Design the rear cross member of the flat frame that carries a portable easel box's deck and receives its closing lid. The frame's two side members are 275 mm apart and 11 mm high, each with a rebate 12 mm wide and 4 mm high along its lower inner edge. The 4 mm deck lies level with the frame's underside, its edge 18.3 mm in from the case's rear face, and 7 mm must stay free above it. An 8 mm rear wall stands below, flush at the back, and a 30 mm wide lid rail closes on top. A 1 mm clasp plate sits on the rear face at mid-length, reaching 9.3 mm below the lid's seam. Its two 2 mm screws, 12 mm long, are 17 mm apart and 5.7 mm below the seam. The lid can hang about 2 N on the clasp. Yearly need: 20,000.

The rail has to join the side members without rising above them, hold the deck and give the clasp solid wood. It is pine moulding, 30 x 11 mm, with a rebate 12 x 4 mm along the lower inner edge for the deck.

It is sawn 299 mm long, and the router removes everything above 4 mm over the last 12 mm of each end. The tongues that remain slip into the side members' rebates, with 18 x 12 mm of glue face each, while the shoulders meet their inner edges.

Two pilot holes, 1.3 mm across and 11.5 mm deep, enter the rear edge 5.3 mm above the underside. They stop 6.5 mm short of the deck's rebate and cross the grain, where screws hold well. The 11 mm edge takes the whole clasp plate with 1.7 mm to spare.

The model, in CadQuery:

```python
"""Base rear rail."""

import cadquery as cq

LENGTH = 335
BASE_T = 11
FRAME_W = 30                        # stiles and rails of the lid and the base frame
REBATE_W, DECK_T = 12, 4
RAIL_L = LENGTH - 2 * FRAME_W
CLASP_SCREW = (2, 12, 4, 1.3)
PLATE_HOLES = [(x, -5.7) for x in (-8.5, 8.5)]


def pilots(body, plane, points, screw):
    """Blind pilot holes for a wood screw, in the face that the plane lies on."""
    return (
        body.copyWorkplane(cq.Workplane(plane))
        .pushPoints(points)
        .hole(screw[3], screw[1] - 0.5)
    )


def edge_plane(y, z):
    """The long edge of a strip at y, looking outward, with its origin at the height z."""
    return cq.Plane(origin=(0, y, z), xDir=(1, 0, 0), normal=(0, y, 0))


def rebated(width, height, rebate_w, rebate_h):
    """Corners (y, z) of a moulded strip with a rebate along its lower +y edge."""
    y = width / 2
    return [(-y, 0), (y - rebate_w, 0), (y - rebate_w, rebate_h), (y, rebate_h), (y, height), (-y, height)]


BASE_SECTION = rebated(FRAME_W, BASE_T, REBATE_W, DECK_T)


def moulding(section, length):
    return cq.Workplane("YZ").polyline(section).close().extrude(length / 2, both=True)


end_cuts = (
    cq.Workplane("XY", origin=(0, 0, DECK_T))
    .rarray(RAIL_L + REBATE_W, 1, 2, 1)
    .box(REBATE_W, FRAME_W, BASE_T, centered=(True, True, False))
)

rail = moulding(BASE_SECTION, RAIL_L + 2 * REBATE_W).cut(end_cuts)

result = pilots(rail, edge_plane(-FRAME_W / 2, BASE_T), PLATE_HOLES, CLASP_SCREW)
```
